This piece closes a desktop machine's base from below, carries its electronics and takes its feet. Datum: middle of the frame's front edge; x right, y back.

- Frame ledges above, M4: x ±216, y 20, 160, 300, 440, 580.
- Feet, M8: (±198, 45), (±198, 555); up to 150 N each.
- Power supply, M4: x 115 and 165, y 345 and 495.
- Four drivers, M3: x −138, y 90, 215, 340, 465, each ±56.
- Mains filter, M3: (132, 200), (188, 200).
- Two cards, 8 mm up, M3: x −10 and 90, y 55 and 205; x −20 and 40, y 285 and 445.
- Earth studs, M4: (140, 565), (80, 565), (112, 266).

Cooling air enters at front right and leaves by a fan at rear left. Room: x ±223, but ±238 ahead of y 0; y −30 to 600. 300 a year.

One folded sheet does all of this without tooling: DC01, 1.52 mm thick, laser cut. It is 445 mm wide between the frame's sides and 475 mm ahead of them, and 629 mm long over its middle 320 mm, leaving 0.5 mm at each end. Beside that, the four corners stop 4 mm shorter, clear of the bends, and leave gaps of 4.5 mm, too narrow for a finger.

Front and rear edges are turned up 12 mm over the middle 320 mm, which stiffens the long free edges between the ledges. The feet sit 18 mm inboard of the frame screws, so the sheet carries their load over a short distance.

Drivers and filter get 4.2 mm holes for clinch nuts, and the cards for clinched standoffs, so the fitter needs no spanner underneath. Supply, frame and earth screws pass 4.5 mm holes. Sixteen slots, 4 x 42 mm, round (145, 95) let air in diagonally opposite the fan. The sheet is powder coated, with bare lands at the earth studs for a sure contact.

The part in build123d (millimetres):

```python
"""Floor."""

from build123d import *

RIGHT = (1, 0, 0)
SIDES = (-1, 1)
CLEARANCE = {3: 3.4, 4: 4.5, 5: 5.5, 6: 6.6, 8: 8.5}
CLINCH_HOLE = 4.2  # M3 self-clinching nuts and standoffs
PANEL_T = 1.52
BEND_R = 1.6
BASE_W = 500
BASE_L = 600
LEDGE_HOLE = 34
LEDGE_X = BASE_W / 2 - LEDGE_HOLE
FLOOR_SCREW_Y = (20, 160, 300, 440, 580)
FLOOR_W, FLOOR_FRONT, FLOOR_LIP, FLOOR_LIP_W = 445, -29.5, 12, 320
FEET = [(s * 198, y) for s in SIDES for y in (45, 555)]
VENT_W, VENT_PITCH, FLOOR_VENT_AT = 4, 8, (145, 95)
CONSOLE_CHEEK_T = 12
SUPPLY_AT, SUPPLY_HOLES = (140, 420), (150, 50)
DRIVER_X, DRIVER_Y, DRIVER_HOLES = -138, {"R": 90, "Z": 215, "X": 340, "Y": 465}, 112
CONTROLLER_AT, CONTROLLER_SIZE = (40, 130), (110, 160)
BOARD_AT = (10, 365)
BOARD_SIZE = (70, 170)
BOARD_MARGIN = 5
FILTER_AT = (160, 200)
FILTER_HOLES = 56
FLOOR_EARTHS = {"inlet": (140, 565), "bond": (80, 565), "supply": (112, 266)}


def square(pitch_x, pitch_y, x=0, y=0):
    return [(x + a * pitch_x / 2, y + b * pitch_y / 2) for a in SIDES for b in SIDES]


def patch(u0, u1, v0, v1, radius=0, mode=Mode.ADD):
    with Locations(((u0 + u1) / 2, (v0 + v1) / 2)):
        if radius:
            RectangleRounded(abs(u1 - u0), abs(v1 - v0), radius, mode=mode)
        else:
            Rectangle(abs(u1 - u0), abs(v1 - v0), mode=mode)


def discs(points, d, mode=Mode.ADD):
    with Locations(*points):
        Circle(d / 2, mode=mode)


def rounded(corners):
    """A polygon of (u, v, corner radius)."""
    with BuildSketch() as outline:
        Polygon(*[corner[:2] for corner in corners], align=None)
        for u, v, radius in corners:
            if radius:
                fillet(outline.vertices().sort_by_distance((u, v, 0))[0], radius)
    return outline.sketch


def beside(line, t):
    """The line that runs t to the left of this one."""
    ways = [(Vector(*b) - Vector(*a)).normalized() for a, b in zip(line, line[1:])]
    normals = [Vector(-way.Y, way.X) for way in ways]
    mitres = [(a + b) / (1 + a.dot(b)) for a, b in zip(normals[:1] + normals, normals + normals[-1:])]
    return [(u + t * mitre.X, v + t * mitre.Y) for (u, v), mitre in zip(line, mitres)]


def folded(line, t, *radii):
    """The section of a folded sheet that lies to the left of the line; one inside radius, or one for each bend."""
    radii = radii * (len(line) - 2) if len(radii) == 1 else radii
    left = [(b[0] - a[0]) * (c[1] - b[1]) > (b[1] - a[1]) * (c[0] - b[0]) for a, b, c in zip(line, line[1:], line[2:])]
    near = [0, *(r + t * turn for r, turn in zip(radii, left)), 0]
    far = [0, *(r + t * (not turn) for r, turn in zip(radii, left)), 0]
    return rounded([(*p, r) for p, r in zip(line, near)] + [(*p, r) for p, r in zip(beside(line, t), far)][::-1])


def along_x(section, x0, x1, mode=Mode.ADD):
    extrude(Plane.YZ.offset(x0) * section, x1 - x0, dir=RIGHT, mode=mode)


def board_holes(size, at=(0, 0)):
    return square(size[0] - 2 * BOARD_MARGIN, size[1] - 2 * BOARD_MARGIN, *at)


DRIVER_SCREWS = [(DRIVER_X, y + s * DRIVER_HOLES / 2) for y in DRIVER_Y.values() for s in SIDES]
FILTER_SCREWS = [(FILTER_AT[0] + s * FILTER_HOLES / 2, FILTER_AT[1]) for s in SIDES]
SUPPLY_SCREWS = square(*SUPPLY_HOLES[::-1], *SUPPLY_AT)
FLOOR_SCREWS = [(s * LEDGE_X, y) for s in SIDES for y in FLOOR_SCREW_Y]
STANDOFFS = board_holes(CONTROLLER_SIZE, CONTROLLER_AT) + board_holes(BOARD_SIZE, BOARD_AT)

back, ear = BASE_L - 0.5, BASE_W / 2 - CONSOLE_CHEEK_T - 0.5
with BuildPart() as floor:
    along_x(folded([(FLOOR_FRONT, FLOOR_LIP), (FLOOR_FRONT, 0), (back, 0), (back, FLOOR_LIP)], PANEL_T, BEND_R), -FLOOR_LIP_W / 2, FLOOR_LIP_W / 2)
    with BuildSketch():
        patch(-FLOOR_W / 2, FLOOR_W / 2, FLOOR_FRONT + 4, back - 4)
        patch(-ear, ear, FLOOR_FRONT + 4, -0.5)
    extrude(amount=PANEL_T)
    with BuildSketch():
        discs(FLOOR_SCREWS + SUPPLY_SCREWS + list(FLOOR_EARTHS.values()), CLEARANCE[4])
        discs(FEET, CLEARANCE[8])
        discs(STANDOFFS + DRIVER_SCREWS + FILTER_SCREWS, CLINCH_HOLE)
        with Locations(FLOOR_VENT_AT), GridLocations(VENT_PITCH, 50, 8, 2):
            SlotOverall(42, VENT_W, rotation=90)
    extrude(amount=PANEL_T, mode=Mode.SUBTRACT)

result = floor.part
```
